This part mounts a stepper motor and carries its front bearing. Measure z rearward from the mounting face, on the shaft axis.

- Machine: 86 mm square face, 73 mm pilot standing 2 mm proud, four 6.5 mm holes on a 69.6 mm square. Nuts up to 11.5 mm across corners sit behind the flange.
- Bearing: 35 mm outside, 11 mm wide, front face at z = 4. Its 21.4 mm inner ring turns.
- Stator: front face at z = 14, bore 52.16 mm. Its coil ends stand 7 mm forward in an eight-sided ring, 55 to 77 mm across flats, with flats square to x and y.
- Four M4 screws at x ±38, y ±23.7 clamp the motor. Their heads, 8 mm wide and 3.1 mm high, stay below the face.
- Shaft: 14 mm.

The bearing brings 289 N across and 147 N forward; the motor's torque is 5 N m. The rotor runs with 0.08 mm of air, so bearing and stator bore must share one centre. We need 20,000 a year.

At 20,000 a year this is a die casting in A380, with its fits, seats and holes machined.

The air gap decides the main shape. A 52.15 mm spigot, 1.5 mm high, enters the stator bore, and the 35.01 mm bearing pocket is turned from the same side. The pocket's floor at z = 4 takes the 147 N on the outer ring, at under 1 MPa. A 29 mm relief clears the inner ring.

An eight-sided room, 78 mm across its flats, surrounds the bearing boss and clears the coil ends. Blind pockets between eight ribs thin the boss, and blind holes thin the corners.

The flange is 8 mm thick. Behind it the corners are notched to a 6.3 mm radius round each bolt, which clears the nuts. Screw pockets 3.3 mm deep sink the 3.1 mm heads. Four 3 mm holes open on the bearing's outer ring. The face also has shallow arc pockets and four notches round the shaft.

The part in build123d (millimetres):

```python
"""Front bell."""

import math
from functools import cache
from build123d import *

FRAME = 86
FRONT_L = 14  # front bell, from the flange face
FLANGE_T, FLANGE_R, FLANGE_CHAMFER, EDGE = 8, 6, 0.4, 0.3
MOUNT_SQUARE, MOUNT_D = 69.6, 6.5  # NEMA 34
PILOT_D, PILOT_H = 73, 2  # NEMA 34
NOTCH = 28.5  # from the middle to the corner notches, which clear the mounting bolts
BELL_EDGE_R = 4
TIE_X = 38
TIE_Y = 23.7
TIE_HOLE = 4.5
TIE_POCKET_D, TIE_POCKET_DEPTH, TIE_POCKET_MOUTH = 9, 3.3, 4.4
FACE_POCKET_ID, FACE_POCKET_OD, FACE_POCKET_DEPTH, FACE_POCKET_R, FACE_RIB = 36, 56.5, 0.6, 1.2, 5
KNOCK_SQUARE, KNOCK_D = 24.4, 3  # four holes that open on the front bearing's outer ring
OPENING_D, OPENING_CROSS, OPENING_NOTCH = 15.4, 21, 5
STOCK, DRAFT_OUT, DRAFT_IN = 0.5, 1, 2  # machining stock, and draft in degrees
ROOM = 39
ROOM_R = 3
FRONT_FLOOR, FRONT_WELL, FRONT_WELL_D = 4.2, 1.4, 74
BOSS_D, SPIGOT_H, SPIGOT_PLAY = 53, 1.5, 0.01
CORING_D = 4.6  # blind holes that lighten the thick corners
FRONT_CORING = (40.4, 48.2)
CORING_RIB = 3
CORING_L = 11
CAST_R = 0.6
POLES = 8
SHOE = 27.7
ROTOR_D, AIR_GAP = 52, 0.08
BORE_D = ROTOR_D + 2 * AIR_GAP
FRONT_BEARING = (15, 35, 11, 21.4)
BEARING_PLAY, BEARING_RELIEF_D = 0.01, 29  # pockets H6
FRONT_BEARING_Z = 4
SPIGOT_D = BORE_D - SPIGOT_PLAY
TIE_SPOTS = [(x, y) for x in (TIE_X, -TIE_X) for y in (TIE_Y, -TIE_Y)]
UP = (Align.CENTER, Align.CENTER, Align.MIN)


def half_section(points):
    """A half section through (radius, z), to be revolved about z."""
    with BuildSketch(Plane.XZ) as section:
        Polygon(*points, align=None)
    return section.sketch


def disc(d, z, spots=((0, 0),)):
    with BuildSketch(Plane.XY.offset(z)) as discs:
        with Locations(*spots):
            Circle(d / 2)
    return discs.sketch


def octagon(side, z=0, radius=0):
    with BuildSketch(Plane.XY.offset(z)) as shape:
        RegularPolygon(side, POLES, major_radius=False, rotation=180 / POLES)
        if radius:
            fillet(shape.vertices(), radius)
    return shape.sketch


def body_outline(edge_r, z=0):
    """The square with its corners notched round the mounting bolts."""
    with BuildSketch(Plane.XY.offset(z)) as outline:
        Rectangle(FRAME, 2 * NOTCH)
        Rectangle(2 * NOTCH, FRAME)
        fillet(outline.vertices().sort_by_distance((0, 0, 0))[:4], MOUNT_SQUARE / 2 - NOTCH)
        fillet([v for v in outline.vertices() if max(abs(v.X), abs(v.Y)) > FRAME / 2 - 0.01], edge_r)
    return outline.sketch


def arc_pockets(inner_d, outer_d, rib, count, corner_r, z):
    """A ring parted by ribs, of which one lies on a diagonal."""
    with BuildSketch(Plane.XY.offset(z)) as pockets:
        Circle(outer_d / 2)
        Circle(inner_d / 2, mode=Mode.SUBTRACT)
        with PolarLocations(outer_d / 2, count, 45):
            Rectangle(outer_d / 2, rib, mode=Mode.SUBTRACT)
        fillet(pockets.vertices(), corner_r)
    return pockets.sketch


def level(piece, z):
    """The largest flat face of a piece at the height z."""
    return piece.faces().filter_by(Plane.XY).filter_by_position(Axis.Z, z - 0.01, z + 0.01).sort_by(SortBy.AREA)[-1]


def cored(sketch, depth):
    """What a core of the die leaves hollow: drafted, with a rounded end."""
    with BuildPart() as hollow:
        extrude(sketch, amount=depth, taper=DRAFT_IN)
        fillet(hollow.faces().filter_by(Plane.XY).group_by(Axis.Z)[-1 if depth > 0 else 0].edges(), CAST_R)
    return hollow.part


CORING_SPOTS = [(y, x) for x, y in TIE_SPOTS]


@cache
def front_bell_casting():
    """As it leaves the die, which parts at the back of the flange."""
    face, pilot, seat = -STOCK, -PILOT_H - STOCK, FRONT_L + STOCK
    with BuildPart() as bell:
        with BuildSketch(Plane.XY.offset(FLANGE_T)):
            RectangleRounded(FRAME, FRAME, FLANGE_R)
        extrude(amount=face - FLANGE_T, taper=DRAFT_OUT)
        extrude(body_outline(BELL_EDGE_R, FLANGE_T), amount=seat - FLANGE_T, taper=DRAFT_IN)
        extrude(disc(PILOT_D + 2 * STOCK, face), amount=pilot - face, taper=DRAFT_IN)
        fillet(level(bell, face).inner_wires()[0].edges(), CAST_R)
        # room for the coil ends, round the bearing boss
        extrude(octagon(ROOM, seat, ROOM_R), amount=FRONT_FLOOR - seat, taper=DRAFT_IN, mode=Mode.SUBTRACT)
        fillet(level(bell, FRONT_FLOOR).edges(), 1.5)
        well, boss, top = FRONT_WELL_D / 2, BOSS_D / 2, seat + SPIGOT_H
        revolve(half_section([(0, FRONT_FLOOR), (0, FRONT_WELL), (well - 1.8, FRONT_WELL), (well - 0.6, FRONT_WELL + 0.8), (well, FRONT_FLOOR)]), Axis.Z, mode=Mode.SUBTRACT)
        revolve(half_section([(0, FRONT_WELL), (boss + 1.3, FRONT_WELL), (boss + 0.4, FRONT_WELL + 0.9), (boss, top), (0, top)]), Axis.Z)
        add(cored(arc_pockets(*FRONT_CORING, CORING_RIB, 8, 1.4, top), -CORING_L - 1), mode=Mode.SUBTRACT)
        add(cored(disc(CORING_D, seat, CORING_SPOTS), -CORING_L), mode=Mode.SUBTRACT)
        # bearing pocket, and the relief that clears its inner ring
        add(cored(disc(FRONT_BEARING[1] - STOCK, top), FRONT_BEARING_Z + STOCK - top), mode=Mode.SUBTRACT)
        add(cored(disc(BEARING_RELIEF_D, FRONT_BEARING_Z + STOCK), FRONT_WELL - FRONT_BEARING_Z - STOCK), mode=Mode.SUBTRACT)
        # shaft opening with four notches
        with BuildSketch(Plane.XY.offset(pilot)) as opening:
            Circle(OPENING_D / 2)
            Rectangle(OPENING_CROSS, OPENING_NOTCH)
            Rectangle(OPENING_NOTCH, OPENING_CROSS)
            fillet(opening.vertices(), 0.5)
        extrude(amount=FRONT_WELL - pilot, taper=DRAFT_IN, mode=Mode.SUBTRACT)
        extrude(arc_pockets(FACE_POCKET_ID, FACE_POCKET_OD, FACE_RIB, 4, FACE_POCKET_R, pilot), amount=STOCK + FACE_POCKET_DEPTH, taper=5, mode=Mode.SUBTRACT)
        # pockets for the heads of the tie screws, open to the sides
        with BuildSketch(Plane.XY.offset(face)):
            with Locations(*TIE_SPOTS):
                Circle(TIE_POCKET_D / 2)
            with GridLocations(FRAME, 2 * TIE_Y, 2, 2):
                Rectangle(FRAME - 2 * TIE_X, TIE_POCKET_MOUTH)
        extrude(amount=TIE_POCKET_DEPTH - face, taper=DRAFT_IN, mode=Mode.SUBTRACT)
        # cored leads for the drills
        extrude(disc(TIE_HOLE - 2 * STOCK, seat, TIE_SPOTS), amount=TIE_POCKET_DEPTH - seat, taper=DRAFT_IN, mode=Mode.SUBTRACT)
        with BuildSketch(Plane.XY.offset(face)):
            with GridLocations(MOUNT_SQUARE, MOUNT_SQUARE, 2, 2):
                Circle(MOUNT_D / 2 - STOCK)
        extrude(amount=FLANGE_T - face, taper=DRAFT_IN, mode=Mode.SUBTRACT)
    return bell.part


def spigot_cut(seat, way):
    """What the lathe takes off a bell on the stack's side: seat, spigot with its lead-in, and the boss's end."""
    r, top, root = SPIGOT_D / 2, seat + way * SPIGOT_H, seat - way * STOCK
    return half_section([(FRAME, seat), (SHOE, seat), (SHOE, root), (r, root), (r, top - way * EDGE), (r - EDGE, top), (0, top), (0, top + way), (FRAME, top + way)])


def pocket_cut(bearing, mouth, floor):
    r, way = (bearing[1] + BEARING_PLAY) / 2, math.copysign(1, floor - mouth)
    return half_section([(0, mouth), (r + 0.5, mouth), (r, mouth + way * 0.5), (r, floor), (0, floor)])


FLANGE_INSET = FLANGE_T * math.tan(math.radians(DRAFT_OUT)) + FLANGE_CHAMFER  # from the flange's outline to where its face begins


def flange_chamfer():
    """What the chamfer mill takes off round the flange's face."""
    with BuildPart() as waste:
        Box(FRAME + 2, FRAME + 2, 2 * FLANGE_CHAMFER, align=UP)
        for z in (0, 2 * FLANGE_CHAMFER):
            with BuildSketch(Plane.XY.offset(z)):
                RectangleRounded(FRAME - 2 * (FLANGE_INSET - z), FRAME - 2 * (FLANGE_INSET - z), FLANGE_R - FLANGE_INSET + z)
        loft(ruled=True, mode=Mode.SUBTRACT)
    return waste.part


r = PILOT_D / 2
with BuildPart() as bell:
    add(front_bell_casting())
    revolve(spigot_cut(FRONT_L, 1), Axis.Z, mode=Mode.SUBTRACT)
    revolve(pocket_cut(FRONT_BEARING, FRONT_L + SPIGOT_H, FRONT_BEARING_Z), Axis.Z, mode=Mode.SUBTRACT)
    revolve(half_section([(FRAME, 0), (r, 0), (r, 0.5 - PILOT_H), (r - 0.5, -PILOT_H), (0, -PILOT_H), (0, -PILOT_H - 1), (FRAME, -PILOT_H - 1)]), Axis.Z, mode=Mode.SUBTRACT)
    with GridLocations(MOUNT_SQUARE, MOUNT_SQUARE, 2, 2):
        Cylinder(MOUNT_D / 2, FLANGE_T, align=UP, mode=Mode.SUBTRACT)
        Cone(MOUNT_D / 2 + EDGE, MOUNT_D / 2, EDGE, align=UP, mode=Mode.SUBTRACT)
    add(flange_chamfer(), mode=Mode.SUBTRACT)
    extrude(disc(TIE_HOLE, 0, TIE_SPOTS), amount=FRONT_L, mode=Mode.SUBTRACT)
    with BuildSketch(Plane.XY.offset(-PILOT_H)):
        with GridLocations(KNOCK_SQUARE, KNOCK_SQUARE, 2, 2):
            Circle(KNOCK_D / 2)
    extrude(amount=PILOT_H + FRONT_BEARING_Z + STOCK, mode=Mode.SUBTRACT)
    with Locations((0, 0, FRONT_BEARING_Z + STOCK)), GridLocations(KNOCK_SQUARE, KNOCK_SQUARE, 2, 2):  # the drill's point
        Cone(KNOCK_D / 2, 0, KNOCK_D / 2 * math.tan(math.radians(20)), align=UP, mode=Mode.SUBTRACT)

result = bell.part
```
